Three of these uprights fill the back of a toddler's chair and tie its top rail to the seat, so 900 are needed a year. The lower end enters a 16 mm hole right through a 15 mm seat, open below. The upper end enters a blind hole on the same axis, 9 mm across and 12.5 deep, whose mouth is 259 mm from the seat's top; the rail there is 15 mm thick fore and aft. A 100 N push on the back brings up to 8.8 N m to each upright at the seat, and the chair is also lifted by its back. Neighbours stand 52 mm apart at the seat, and no gap between them may measure 7 to 12 mm. The style is old country turned work, painted, for indoor use.

The bending is greatest at the seat, so the full width of the hole goes into the tenon: 15.9 mm, with 0.1 mm for glue. At 8.8 N m it sees 8,800 / 395 = 22 MPa, which beech carries easily.

This tenon is 16.5 mm long and comes out just below the seat. A slit 2.5 mm wide and 11 mm deep takes a wedge against lifting. It stops 5.5 mm below the seat's top, so the most heavily bent section stays whole.

The top tenon is 8.9 × 12 mm. Its 14 mm shoulder stays within the 15 mm rail.

Between the ends, a CNC lathe turns a ball with a ring and a long swell on each side. The largest diameter is 26 mm, which leaves gaps of at least 26 mm. The necks beside the rings are 17 mm, thicker than the foot and stiff enough for light cuts.

CAD program (FreeCAD, mm):

```python
"""Spindle, foot down. The origin is the ball's centre, 129.5 mm up the axis from the seat's top."""

import math

import FreeCAD as App
import Part
from FreeCAD import Vector

PLY = 15  # birch plywood, for seat and hoop
FOOT_TENON = (16, PLY + 1.5, 1)  # a spindle's lower end, through the seat and wedged from below
TOP_TENON = (9, 12, 1)  # a spindle's upper end
GLUE_GAP = 0.1  # off the tenon's diameter
LEAD_IN = 0.5  # off the radius at the nose
KERF, KERF_DEPTH = 2.5, 11
WEDGE_L, WEDGE_HEAD, WEDGE_TIP = 10, 3, 2.2
LEG_D = 34
BALL_D = 26
RING = [(8, 8, 0), (12.5, 13, 4), (BALL_D / 2, 16.5, 0.6)]
SPINDLE_L = 259  # from the seat to the top shoulder, which stays just clear of the hoop
SPINDLE_TOP_D, SHOULDER_R = 14, 1  # within the hoop's thickness
SPINDLE_SIDE = [*RING, (8.5, 20.5, 8), (8.5, 35, 50), (13.3, 60, 70)]
SPINDLE_END = Vector(0, 0, -SPINDLE_L / 2 - FOOT_TENON[1])


def outline(corners):
    """The face between the z axis and a run of rounded corners."""
    points = [Vector(0, r, z) for r, z, _ in corners]
    start = Vector(0, 0, points[0].z)
    stop = Vector(0, 0, points[-1].z)
    curves = []
    last = start
    for before, corner, after, (_, _, radius) in zip(
        [start, *points], points, [*points[1:], stop], corners
    ):
        if radius:
            back = (before - corner).normalize()
            ahead = (after - corner).normalize()
            half = back.getAngle(ahead) / 2
            reach = radius / math.tan(half)
            arc_start = corner + back * reach
            arc_end = corner + ahead * reach
            middle = corner + (back + ahead).normalize() * (radius / math.sin(half) - radius)
            curves.append(Part.LineSegment(last, arc_start))
            curves.append(Part.Arc(arc_start, middle, arc_end))
            last = arc_end
        else:
            curves.append(Part.LineSegment(last, corner))
            last = corner
    curves.append(Part.LineSegment(last, stop))
    curves.append(Part.LineSegment(stop, start))
    return Part.Face(Part.Wire([curve.toShape() for curve in curves]))


def tenon(size, shoulder):
    """The corners of a tenon that stands on a shoulder."""
    socket_d, length, nose = size
    r, end = (socket_d - GLUE_GAP) / 2, shoulder + length
    return [(r, shoulder, 0), (r, end - nose, 0)] + ([(r - LEAD_IN, end, 0)] if nose else [])


def wedge(width, end):
    corners = [
        (-WEDGE_HEAD / 2, 0),
        (WEDGE_HEAD / 2, 0),
        (WEDGE_TIP / 2, WEDGE_L),
        (-WEDGE_TIP / 2, WEDGE_L),
    ]
    points = [end + Vector(x, -width / 2, z) for x, z in corners]
    return Part.Face(Part.makePolygon([*points, points[0]])).extrude(Vector(0, width, 0))


def kerf(body, end):
    """The slit in a through tenon: cut parallel, and drawn as its wedge has opened it."""
    slit = Part.makeBox(
        KERF, LEG_D, 2 * KERF_DEPTH, end - Vector(KERF / 2, LEG_D / 2, KERF_DEPTH)
    )
    return body.cut(slit).cut(wedge(LEG_D, end))


def turned(corners):
    return outline(corners).revolve(Vector(0, 0, 0), Vector(0, 0, 1), 360)


def baluster(lower, upper):
    """A ball with a ring, a swell and a tenon on each side."""
    ball = Part.makeSphere(BALL_D / 2)
    foot = turned(lower).mirror(Vector(0, 0, 0), Vector(0, 0, 1))
    return ball.fuse(foot).fuse(turned(upper))


end = SPINDLE_L / 2
spindle = baluster(
    SPINDLE_SIDE + tenon(FOOT_TENON, end),
    SPINDLE_SIDE + [(SPINDLE_TOP_D / 2, end, SHOULDER_R)] + tenon(TOP_TENON, end),
)

result = kerf(spindle, SPINDLE_END)
Part.show(result)
```
